At the end of its turn the robot's column swings a small lever, the dog, against one of two urethane blocks. We need the housing that backs these blocks and steadies the dog's pivot. Measure outward from the turning axis along the dog, and up from the platform it stands on.

The dog is 12 mm thick and 14 mm wide. Its 8 mm pivot pin stands in the platform at 89 mm and ends 16 mm up. A block lies against each flank, from 62 to 82 mm outward, 18 mm thick and 12 mm high. The dog squeezes one by about 5 mm with 3.6 kN, and the pivot takes 1.9 kN. The platform has M5 threads at 62 and 74 mm, 32 mm to each side.

The column's foot turns above, 60 mm in radius, from 15 mm up. The whole drive rises through a ring of radius 101 mm. 300 a year, for clean rooms.

I chose a bridge over the dog: two legs back the urethane blocks, and the roof ties the legs together and holds the top of the pivot pin. The pin is then supported at both ends, not only in the platform.

- **Tunnel:** 50 mm wide for dog and blocks, and 12.4 mm high, so the 12 mm dog swings freely.
- **Over the blocks:** the room is 15 mm high. Urethane keeps its volume, so a block squeezed by 5 mm has to bulge somewhere.
- **Legs:** 14 mm thick, with two sunk M5 screws in each. The 3.6 kN spreads over a block's 20 x 12 mm, which is 15 N/mm².
- **Outline:** the inner side is an arc of radius 62 mm, 2 mm clear of the turning foot. The outer corners are cut off; square ones would reach √(96² + 39²) = 104 mm and hit the ring.

It is milled from 6061-T6 on both sides, 19 mm high, and anodised.

The part in CadQuery (millimetres):

```python
"""Stop housing. A bridge over the dog: its legs back the bumpers, and its roof holds the top of the pivot."""

import cadquery as cq

SIDES = (-1, 1)

CLEAR = {2.5: 2.9, 3: 3.4, 4: 4.5, 5: 5.5, 6: 6.6}
COUNTERBORE = {2.5: 5, 3: 6, 4: 8, 5: 10, 6: 11}
SUNK = 0.4  # a cap head lies this far under the face
EDGE = 0.5
PLATFORM_R = 60
DOG_PIVOT = 89
DOG_W = 14
DOG_T = 12
DOG_PIN = 8
DOG_PLAY = 0.4
TURN_BUMPER = (20, 18, DOG_T)
TURN_BUMPER_ROOM = 15
STOP_ENDS, STOP_W, STOP_H, STOP_CORNER, STOP_CLEAR = (55, 96), 78, 19, (12, 27), PLATFORM_R + 2
STOP_SCREWS = [(x, s * 32) for x in (62, 74) for s in SIDES]

(near, far), side, (along, across), tunnel = STOP_ENDS, STOP_W / 2, STOP_CORNER, DOG_W / 2 + TURN_BUMPER[1]
half = [(near, -side), (far - along, -side), (far, across - side)]

part = (
    cq.Workplane("XY")
    .polyline(half + [(x, -y) for x, y in half[::-1]])
    .close()
    .extrude(STOP_H)
)
part = part.edges("|Z").edges("not <X").fillet(5)
part = part.edges("|Z and <X").fillet(2)

platform = cq.Workplane("XY").circle(STOP_CLEAR).extrude(STOP_H)
passage = (
    cq.Workplane("XY")
    .center((near + far) / 2, 0)
    .rect(far - near, 2 * tunnel)
    .extrude(DOG_T + DOG_PLAY)
)
bumper_room = (
    cq.Workplane("XY")
    .rect(2 * DOG_PIVOT - DOG_W, 2 * tunnel)
    .extrude(TURN_BUMPER_ROOM)
    .edges("|Z")
    .fillet(5.5)
)
part = part.cut(platform).cut(passage).cut(bumper_room)

# A reamed or bored hole, with its lead-in.
roof = cq.Workplane(cq.Plane(origin=(0, 0, DOG_T + DOG_PLAY), xDir=(1, 0, 0), normal=(0, 0, -1)))
part = (
    part.copyWorkplane(roof)
    .pushPoints([(DOG_PIVOT, 0)])
    .cskHole(DOG_PIN + 0.1, DOG_PIN + 0.1 + 2 * EDGE, 90)
)

part = (
    part.copyWorkplane(cq.Workplane("XY", origin=(0, 0, STOP_H)))
    .pushPoints(STOP_SCREWS)
    .cboreHole(CLEAR[5], COUNTERBORE[5], 5 + SUNK)
)

result = part
```
